- Job: carry the end stops of a router's cross axis, in the recess between the two steel tubes of its beam.
- Recess: 151 high. A ball screw of 25 mm runs along it, 58 above the lower tube; this axis is the datum.
- Rubber buffer, M6 stud: 50 behind the axis and 13 below it.
- Steel stop, M6 stud: 36 behind the axis and 11 above it. It meets the moving nut bracket once the buffer has been squeezed by 2.
- Worst load: 2.54 kN on the steel stop, along the screw, when the motor stalls against it.
- Ball nut, in that bracket: when the stop is met, its body, 40 in diameter, runs 5 past the face of the right-hand part. At the left-hand part the heads of its flange screws come right up to the face, 23 behind the axis; the flange itself reaches 24 behind.
- Free depth: from 25 to 110 behind the axis.
- Two in each machine, 120 a year.

The steel stop decides the thickness. Taken as a strip held only at its ends, the web sees 2,540 x 69 x 82 / 151 = 95 N m at the stop's hole. A plate 48 wide and 8 thick, less the 6 mm hole, gives 95,000 / (42 x 8² / 6) = 212 MPa, below the 235 of mild steel. At 6 mm thickness it would be 378.

So it is an 8 mm steel plate, laser-cut, 48 x 151, and welded to both tubes. The welds make the ends stiffer than I assumed.

It stands from 26 to 74 behind the screw's axis. That clears the screw by 13.5, the nut's body by 6 and the depth of its flange by 2, and keeps both studs inside its edges. Both holes are tapped M6 right through the 8 mm, so buffer and stop screw in without nuts.

The model, in FreeCAD:

```python
"""Beam web. Welded between the two tubes; it carries a buffer and a hard stop of the cross axis, X.

The origin is at the middle of its foot, on the lower tube: 50 behind the screw's axis and 58 below it.
x runs to the rear, y up and z along the screw. The constants give heights from the machine's floor and depths from its front wall.
"""

import FreeCAD as App
import Part
from FreeCAD import Vector

UP = Vector(0, 0, 1)
WEB_T = 8
BEAM_Z = 603
BEAM_TUBE = (160, 80, 6, 8)
BEAM_H = 311
RECESS_Z = BEAM_Z + BEAM_TUBE[1]
WEB_W, WEB_Y, X_BUFFER_Z, X_STOP = 48, 842, 728, (828, 752)


def drill(shape, d, depth, way, spots):
    """Holes that start at the spots and run along way. One of a screw's own diameter is tapped."""
    return shape.cut([Part.makeCylinder(d / 2, depth, Vector(*spot), way) for spot in spots])


web = Part.makeBox(WEB_W, BEAM_H - 2 * BEAM_TUBE[1], WEB_T, Vector(-WEB_W / 2, 0, 0))
web = drill(web, 6, WEB_T, UP, [(0, X_BUFFER_Z - RECESS_Z, 0), (X_STOP[0] - WEB_Y, X_STOP[1] - RECESS_Z, 0)])

result = web
Part.show(result)
```
